Feeds fuel, preheat oxygen and cutting oxygen separately from three nipples into a standard cutting nozzle.

Heights are from the wide end of the nozzle's cone, upward positive.
- Nozzle: 30° cone, 17 mm across at 0, 17 mm high; fuel enters at 3.5–6.6, preheat oxygen at 10.5–13.6, cutting oxygen at the top
- An 18 mm nozzle flange lies below the cone; an M20 × 1.5 male nut pushes on it at −5
- Holder: slit sleeve, 30 mm bore, at 6 to 32, loaded from above
- Nipples: on top, with spigots 6.9 mm across and 5 mm long; their union nuts measure 16.5 mm over the corners and must turn freely
- Oxygen 5 bar, acetylene 0.5 bar; no leak between gases
- Hot nozzle, frequent nozzle changes
- 3,000 a year

Three gases must meet one cone without mixing, so the cone, its galleries and the nut's thread are cut in one chucking and share an axis. C360 brass machines cleanly, takes silver braze and, at about 61% copper, is safe with acetylene.

The body is 76 mm long, from hexagon bar 31.75 mm across flats. Most of it is turned to 29.94 mm for the holder. The top 8 mm stay hexagonal, to hold with a spanner when the nozzle is changed.

Three 7 mm sockets lie 120° apart on a 10.2 mm radius. Their centres are 17.7 mm apart, which leaves 1.2 mm between the nuts' corners.

From each socket a slanting hole runs to its own level: 4.5 mm to the fuel and preheat galleries, 4 mm to the centre bore for cutting oxygen. The fuel hole passes the preheat gallery with 2.2 mm of brass between them.

The part in CadQuery (millimetres):

```python
"""Torch body. Its lower end is z = 0; the wide end of the nozzle's cone, from which the brief measures, is z = 13."""

from math import cos, pi, radians, sin, tan
import cadquery as cq

ORIGIN = (0, 0, 0)
UP = (0, 0, 1)
DOWN = (0, 0, -1)


def polar(radius, angle):
    return radius * cos(radians(angle)), radius * sin(radians(angle))


TORCH_D = 30
TORCH_L = 76
TORCH_AF = 31.75
TORCH_HEAD = 8
SEAT_Z = (13, 31)
SEAT_R = 8.5
SEAT_ANGLE = 15
TORCH_PORT_R, TORCH_PORTS = 10.2, (205, 325, 85)  # fuel, cutting oxygen, preheat oxygen
NIPPLE_SPIGOT = 5
TAIL_D = 7


def turned(profile):
    """Revolves (radius, height) points about the z axis; both ends are closed to it."""
    points = [(0, profile[0][1]), *profile]
    if profile[-1][0] > 0:
        points.append((0, profile[-1][1]))
    return cq.Workplane("XZ").polyline(points).close().revolve(360, (0, 0), (0, 1))


def drilled(at, along, d, depth):
    """A drilled hole: its mouth, direction, drill and depth."""
    r = d / 2
    tool = turned([(r, 0), (r, depth), (0, depth + 0.6 * r)])
    return cq.Workplane(obj=tool.val().moved(cq.Plane(origin=at, normal=along).location))


def hex_head(across, start, end):
    """The turned outline over a hexagon, with its corners chamfered."""
    flat, corner = across / 2 - 0.2, across / 2 / cos(pi / 6) + 0.1
    drop = (corner - flat) * tan(pi / 6)
    return [(flat, start), (corner, start + drop), (corner, end - drop), (flat, end)]


def seat_r(z):
    return SEAT_R - (z - SEAT_Z[0]) * tan(radians(SEAT_ANGLE))


TORCH = [(11.5, 0), (12.5, 0.6), (14.4, 3.5), (TORCH_D / 2 - 0.03, 6.5), (TORCH_D / 2 - 0.03, TORCH_L - TORCH_HEAD), *hex_head(TORCH_AF, TORCH_L - TORCH_HEAD, TORCH_L)]
NUT_THREAD = 20
NUT_PITCH = 1.5
NUT_DEPTH = 10
TORCH_SEAT = [((NUT_THREAD - NUT_PITCH) / 2, 0), ((NUT_THREAD - NUT_PITCH) / 2, SEAT_Z[0]), *[(seat_r(z), z) for z in SEAT_Z]]
TORCH_GALLERIES = [(20.5, 16.5, 19.65), (12.6, 23.5, 26.65)]  # fuel and preheat oxygen: diameter, from, to
TORCH_WAYS = [(4.5, 10.8, 18), (4, 3.8, 37), (4.5, 7.7, 25.5)]  # drill, and radius and height of its end; 2.2 of brass parts the fuel from the oxygen gallery


def torch_passage(angle, d, end_r, end_z):
    """From 2 mm below a port's mouth down to its gallery, or to the centre bore for cutting oxygen."""
    top, end = cq.Vector(*polar(TORCH_PORT_R, angle), TORCH_L - 2), cq.Vector(*polar(end_r, angle), end_z)
    return drilled(top, (end - top).normalized(), d, (end - top).Length)


torch = (
    turned(TORCH)
    .intersect(cq.Workplane("XY").polygon(6, TORCH_AF / cos(pi / 6)).extrude(TORCH_L))
    .cut(turned(TORCH_SEAT))
    .cut(cq.Workplane("XY").circle(NUT_THREAD / 2).extrude(NUT_DEPTH))
)
for d, start, end in TORCH_GALLERIES:
    torch = torch.cut(cq.Workplane("XY").workplane(offset=start).circle(d / 2).extrude(end - start))

torch = torch.cut(drilled(ORIGIN, UP, 6.5, 42))
for angle, way in zip(TORCH_PORTS, TORCH_WAYS):
    torch = torch.cut(drilled((*polar(TORCH_PORT_R, angle), TORCH_L), DOWN, TAIL_D, NIPPLE_SPIGOT + 0.5))
    torch = torch.cut(torch_passage(angle, *way))

result = torch
```
